First-stage body of a two-stage rotary vane vacuum pump, 4,000 a year. Positions are in mm from the shaft axis, seen from the free end. It must sweep at least 145 cm³ a turn, in oil at up to 90 °C, with passages at 1.9 bar.

- Steel rotor: 62.9 across, 50.94 long, with two 8 mm thick vanes. Its journal, 21.96 x 12, points to the adaptor. A 20 x 30 x 7 lip seal follows, flush with the adaptor side.
- Adaptor, through a gasket: M6 at (-41,51), (43,51), (0,-57); 6 mm dowels at (±36,-8); gas in at (28,30), from a slot 16 wide through an 18 mm hole in the gasket; 4 mm ports for selector oil out (3,66) and back (-20,66), piston oil (11,43), ballast air (-32,66).
- Second stage: M6 at (-42,30), (41,-40); 6 mm dowels at (-41,-40), (44,23); gas (27,41.5), pump oil (-6,53), bearing oil (3,53), ballast (-43,12).
- Upright valves: a 6 mm relief ball and an 8 mm spool, 31 long, lifting 9.
- Ballast check valve, in the ballast passage: a 6 mm ball and a spring, 5.5 across and 12 long as fitted, which the second stage holds in.

Grey iron grows with the steel rotor and makes a plain bearing for its journal. The body is sand cast with 1° draft, then milled and bored, and both ends are ground.

The bore is 80 mm, centred 8.5 mm below the shaft, which leaves 40 - 8.5 - 31.45 = 0.05 mm at the top. Each vane sweeps about 1,580 mm², so 2 x 1,580 x 51 = 161 cm³ a turn. The end wall is 20 mm thick: 12 for the journal, 7 for the seal and 1 between.

Channels 4 wide and 3 deep, milled in the adaptor side, link the ports; the gasket closes them. A lug 84 mm wide rises to 81 mm above the axis, so both valves can be drilled upright from its top. On the adaptor side, one dowel gets a round hole and the other a slot with 0.5 mm of float each way, so their spacing needn't be exact.

The part in FreeCAD (millimetres):

```python
"""HV stator."""

import FreeCAD as App
import Part
from FreeCAD import Vector
from math import cos, radians, sin, tan

PITCH = {3: 0.5, 4: 0.7, 5: 0.8, 6: 1, 8: 1.25, 10: 1, 12: 1.75, 16: 1.5, 27: 1.5}  # M10, M16 and M27 are fine
CLEAR = {3: 3.4, 4: 4.5, 5: 5.5, 6: 6.6, 8: 9, 12: 13.5}
HEAD_ROOM, HEAD_SINK = 11, 7  # counterbore for M6
SHORT_LEAD = 0.8  # depth of the 30 degree lead-ins for seals
BORE_D = 80
OFFSET = 8.5
HV_L = 51
HV_WALL = 20
HV_H = HV_WALL + HV_L
STATOR_SIDE = [(9, -67, 7), (12.5, -54.5, 4), (31, -45.5, 3), (35, -50, 4), (51, -50, 8), (51, -32, 5), (47, -27, 5),
               (47, -3, 10), (52.5, 5, 10), (52.5, 62, 10)]  # close round the bore, to leave room for oil
LUG_W = 84
LUG_TOP = 81
HV_SCREWS, LV_SCREWS = [(-41, 51), (43, 51), (0, -57)], [(-42, 30), (41, -40)]
DOWELS = [(-41, -40), (44, 23)]
BODY_DOWELS = [(-36, -8), (36, -8)]
DOWEL_D = 6
DOWEL_HOLE = 7
DOWEL_FLOAT = 0.5  # each way: the second dowel of a pair enters a slot that points at the first
HV_INLET, DUCT_D, HV_INLET_DEPTH = (28, 30), 18, 46
LV_INLET = (27, 41.5)
SCALLOP_D, SCALLOP_W, SCALLOP_DEPTH, SCALLOP_ANGLE = 40, 16, 4, 35
TRANSFER, TRANSFER_W, TRANSFER_DEPTH = [(-18, 22), (-18, 41.5), LV_INLET], 10, 14
GALLERY_D, CHANNEL_DEPTH, GALLERY_Z = 4, 3, 66
PUMP_LINE, OIL_LINE = (-6, 53), (3, 53)  # oil before and after the dump valve
BALLAST_LINE = (-43, 12)
HV_JET, JET_D, JET_L, JET_MOUTH = (-31, 10), 0.6, 2.5, 5  # the jet meters the oil to this stage
FEED_AT, FEED_D, FEED_DEPTH = (-8, -67, 12), 5, 60  # sump oil to the drive journal
OIL_PORT, MODE_PORT, BALLAST_PORT = (OIL_LINE[0], GALLERY_Z), (-20, GALLERY_Z), (-32, GALLERY_Z)
DUMP_X, DUMP_SEAT = 11, 33
DUMP_IN, DUMP_OUT = (DUMP_X, DUMP_SEAT - 1), (DUMP_X, DUMP_SEAT + 10)
BACK_CHANNELS = [[PUMP_LINE, (PUMP_LINE[0], DUMP_IN[1]), DUMP_IN], [OIL_PORT, OIL_LINE, DUMP_OUT],
                 [MODE_PORT, (-20, 40), HV_JET], [BALLAST_PORT, (-32, 40), BALLAST_LINE]]
JOURNAL_D = 22
SEAL_D = 30
SEAL_W = 7
SLIP = 0.02
BALL_ROOM = 6.8
VALVE_THREAD = 12
RELIEF_AT, RELIEF_SEAT, SPILL_Y, SPILL_D, CHECK_DEPTH = 11, 57, 65.5, 5, 16.1
SPILL, DUMP_VENT = (PUMP_LINE[0], SPILL_Y), (DUMP_X, SPILL_Y)
DUMP_D = 8
DUMP_PLUG_L = 8
DUMP_STEP_GAP = 0.01  # from the side of the dump inlet to the step in the dump bore


def level(z):
    return App.Placement(Vector(0, 0, z), App.Rotation())


def polar(radius, angle, centre=(0, 0)):
    return centre[0] + radius * cos(radians(angle)), centre[1] + radius * sin(radians(angle))


def span(x0, y0, x1, y1, r=0):
    """Corners (x, y, radius) of a rectangle."""
    (x0, x1), (y0, y1) = sorted((x0, x1)), sorted((y0, y1))
    return [(x0, y0, r), (x1, y0, r), (x1, y1, r), (x0, y1, r)]


def both_sides(right):
    return right + [(-x, y, r) for x, y, r in reversed(right)]


def closed_wire(corners):
    """Lines that join the corners; each corner is one point, or the three points of an arc."""
    edges = []
    for corner, following in zip(corners, corners[1:] + corners[:1]):
        if len(corner) == 3:
            edges.append(Part.Arc(*corner).toShape())
        edges.append(Part.LineSegment(corner[-1], following[0]).toShape())
    return Part.Wire(edges)


def outline(corners, z=0, inset=0):
    """Rounded corners (x, y, radius), counterclockwise; the inset moves every side inwards."""
    points = [Vector(x, y, z) for x, y, r in corners]
    arcs = []
    for i, (x, y, r) in enumerate(corners):
        corner = points[i]
        before = (corner - points[i - 1]).normalize()
        after = (points[(i + 1) % len(points)] - corner).normalize()
        in_before, in_after = Vector(-before.y, before.x, 0), Vector(-after.y, after.x, 0)
        side = 1 if before.cross(after).z > 0 else -1  # -1 for a hollow corner
        setback = r * tan(before.getAngle(after) / 2)
        start, end = corner - before * setback, corner + after * setback
        centre = start + in_before * (side * r)
        middle = centre + (corner - centre).normalize() * (r - side * inset)
        arcs.append((start + in_before * inset, middle, end + in_after * inset))
    return closed_wire(arcs)


def prism(corners, height, taper):
    """An outline, extruded; it narrows upwards by the taper."""
    top = outline(corners, height, height * tan(radians(taper)))
    return Part.makeLoft([outline(corners), top], True, True)


def hole_end(plane, place, depth):
    """The frame at the bottom of a hole, with x turned to the plane's -y, where the seam goes."""
    end = App.Placement(Vector(place[0], place[1], -depth), App.Rotation(Vector(0, 0, 1), -90))
    return (plane * end).toMatrix()


def holes(plane, places, d, depth):
    return [Part.makeCylinder(d / 2, depth).transformed(hole_end(plane, place, depth)) for place in places]


def tap_drill(size):
    return round(size - PITCH[size] + 0.01, 1)


def tapped(plane, places, size, depth):
    """A blind thread, drilled three pitches deeper."""
    return holes(plane, places, size, depth) + holes(plane, places, tap_drill(size), depth + 3 * PITCH[size])


def reamed(plane, places, d, depth):
    return holes(plane, places, d, depth) + holes(plane, places, d - 0.2, depth + 1)


def seal_lead(plane, place, d, depth):
    cone = Part.makeCone(d / 2, d / 2 + depth * tan(radians(30)), depth)
    return [cone.transformed(hole_end(plane, place, depth))]


def channel(plane, path, width, depth):
    """A groove with round ends, drawn along one side of the path and back along the other."""
    stops = [Vector(*p) for p in path]
    stops += stops[-2:0:-1]
    corners = []
    for i, stop in enumerate(stops):
        before = (stop - stops[i - 1]).normalize()
        after = (stops[(i + 1) % len(stops)] - stop).normalize()
        out_before, out_after = Vector(before.y, -before.x, 0), Vector(after.y, -after.x, 0)
        if before.cross(after).z > -1e-9:
            ways = [out_before, (before - after).normalize(), out_after]
        else:
            ways = [(out_before + out_after) * (1 / (1 + out_before.dot(out_after)))]
        corners.append([stop + way * (width / 2) for way in ways])
    groove = Part.Face(closed_wire(corners)).extrude(Vector(0, 0, -depth))
    return [groove.transformed(plane.toMatrix())]


def mirrored(places):
    return [(-x, y) for x, y in places]


BACK = App.Placement(Vector(0, 0, 0), App.Rotation(Vector(0, 1, 0), 180))
BORE_AT = (0, -OFFSET)
STATOR, VALVE_LUG = both_sides(STATOR_SIDE), span(-LUG_W / 2, 50, LUG_W / 2, LUG_TOP + 2, 6)
VALVE_TOP = App.Placement(Vector(0, LUG_TOP, RELIEF_AT), App.Rotation(Vector(1, 0, 0), -90))
RELIEF_BORE = [(PUMP_LINE[0], 0)]
DUMP_BORE = [(DUMP_X, 0)]
GALLERIES = [PUMP_LINE, OIL_LINE, BALLAST_LINE]
FEED = App.Placement(Vector(*FEED_AT), App.Rotation(Vector(1, 0, 0), 90))
SCALLOP = polar((BORE_D - SCALLOP_D) / 2 + SCALLOP_DEPTH, SCALLOP_ANGLE, BORE_AT)


def dowel_slot(pair):
    first, second = [Vector(*p) for p in pair]
    along = (first - second).normalize()
    return [second + along * (way * DOWEL_FLOAT) for way in (-1, 1)]


def pumping_chamber(face, stage):
    """The scallop keeps the inlet open until the room behind a vane is at its largest."""
    return (holes(face, [BORE_AT], BORE_D, stage)
            + holes(face * level((SCALLOP_W - stage) / 2), [SCALLOP], SCALLOP_D, SCALLOP_W))


face = level(HV_H)
body = prism(STATOR, HV_H, 1).fuse(prism(VALVE_LUG, HV_WALL, 1))
body = body.cut(Part.makeBox(LUG_W + 20, 10, HV_WALL + 10, Vector(-LUG_W / 2 - 10, LUG_TOP, -5)))
body = body.removeSplitter()

cuts = pumping_chamber(face, HV_L)
cuts += holes(face, [(0, 0)], JOURNAL_D, HV_H)
cuts += holes(face, HV_SCREWS, CLEAR[6], HV_H)
cuts += holes(face, HV_SCREWS, HEAD_ROOM, HEAD_SINK)
cuts += tapped(face, LV_SCREWS, 6, 14)
cuts += reamed(face, DOWELS, DOWEL_D, DOWEL_HOLE)
cuts += reamed(BACK, mirrored(BODY_DOWELS[:1]), DOWEL_D, DOWEL_HOLE)
cuts += channel(BACK, dowel_slot(mirrored(BODY_DOWELS)), DOWEL_D + SLIP, DOWEL_HOLE)
cuts += holes(face, GALLERIES, GALLERY_D, HV_H)
cuts += holes(face, [BALLAST_LINE], BALL_ROOM, CHECK_DEPTH)
cuts += channel(face, TRANSFER, TRANSFER_W, TRANSFER_DEPTH)
cuts += holes(BACK, [(0, 0)], SEAL_D, SEAL_W)
cuts += seal_lead(BACK, (0, 0), SEAL_D, SHORT_LEAD)
cuts += holes(BACK, mirrored([HV_INLET]), DUCT_D, HV_INLET_DEPTH)
cuts += holes(BACK, mirrored([HV_JET]), JET_D, HV_WALL)
cuts += holes(face, [HV_JET], JET_MOUTH, HV_H - CHANNEL_DEPTH - JET_L)
cuts += holes(FEED, [(0, 0)], FEED_D, FEED_DEPTH)
for path in BACK_CHANNELS:
    cuts += channel(BACK, mirrored(path), GALLERY_D, CHANNEL_DEPTH)
cuts += holes(VALVE_TOP, RELIEF_BORE, 8, VALVE_THREAD)
cuts += holes(VALVE_TOP, RELIEF_BORE, BALL_ROOM, LUG_TOP - RELIEF_SEAT)
cuts += holes(VALVE_TOP, RELIEF_BORE, GALLERY_D, LUG_TOP - PUMP_LINE[1] + 3)
cuts += tapped(VALVE_TOP, DUMP_BORE, 10, DUMP_PLUG_L + 1.5)
cuts += reamed(VALVE_TOP, DUMP_BORE, DUMP_D, LUG_TOP - DUMP_SEAT - 1 - DUMP_STEP_GAP)
cuts += holes(BACK, mirrored([DUMP_IN, DUMP_OUT]), GALLERY_D, RELIEF_AT + 2)
cuts += holes(level(HV_WALL), [SPILL, DUMP_VENT], SPILL_D, HV_WALL - RELIEF_AT)
for tool in cuts:
    body = body.cut(tool)

result = body.removeSplitter()
Part.show(result)
```
